A bottle-top burette draws liquid from a closed bottle, so air has to get in. This cap is the air inlet, and it also holds the lower edge of the rear housing to the valve block.

Requirements, measured from the block's rear face:
- The block has an M8 x 1.25 hole, threaded 13 mm deep. A 3 mm air passage from the bottle meets it 12 mm in.
- The housing has an 8.4 mm hole, and a recess 16.6 mm across whose floor is 3 mm out from the block.
- Air for 50 mL of liquid in ten seconds, with no noticeable suction.
- Removed by the user without a special tool each time the instrument is opened.
- Vapour of dilute acids, bases and alcohol; 15 to 40 C.
- 10,000 a year.

One screw can do both jobs if it is hollow. I mould it in PP, which stands the vapours. The mould parts under the head, and the half that forms the thread has to unscrew.

The shank is 14 mm long. Less the 3 mm to the housing's recess, it reaches 11 mm into the block, ending at the edge of the air passage with its bore open to it.

The bore is about 3 mm, narrowing to 1.8 mm through the head. At 5 mL/s the air moves at 5,000/2.5 = 2,000 mm/s there, which costs only a few pascals.

The head is 16 mm across, 0.3 mm clear all round in its recess, and bears on the housing around the 8.4 mm hole. A slot 12 mm long and 2.2 mm wide takes a coin. It is 1.5 mm deep, half the head's thickness, and stops short of the edge.

The model, in build123d:

```python
"""Vent cap. Heights count outward from the head's underside, which lies 3 mm out from the block's rear face."""

from build123d import *

CUT = Mode.SUBTRACT
VENT_D = 8
VENT_L = 14


def outline(points, plane=Plane.XY):
    """A face through (u, v) points; a third number rounds that corner."""
    face = Face(Wire.make_polygon([p[:2] for p in points]))
    for u, v, r in (p for p in points if len(p) > 2):
        face = face.fillet_2d(r, [face.vertices().sort_by_distance((u, v))[0]])
    return plane * face


def turned(*points, on=Plane.XY):
    """The (radius, height) outline, revolved about the plane's normal."""
    return on * Solid.revolve(outline(points, Plane.XZ), 360, Axis.Z)


def slab(x, y, z):
    """A box between three pairs of limits."""
    low, high = zip(*map(sorted, (x, y, z)))
    return Pos(low) * Solid.make_box(*(b - a for a, b in zip(low, high)))


with BuildPart() as part:
    add(turned((0.9, -VENT_L), (VENT_D / 2 - 0.6, -VENT_L), (VENT_D / 2, 0.6 - VENT_L), (VENT_D / 2, 0), (8, 0), (7.9, 3, 1), (0.9, 3)))
    add(turned((0, -VENT_L), (1.5, -VENT_L), (1.3, -1), (0, -1)), mode=CUT)
    add(slab((-6, 6), (-1.1, 1.1), (1.5, 4)), mode=CUT)  # coin slot

result = part.part
```
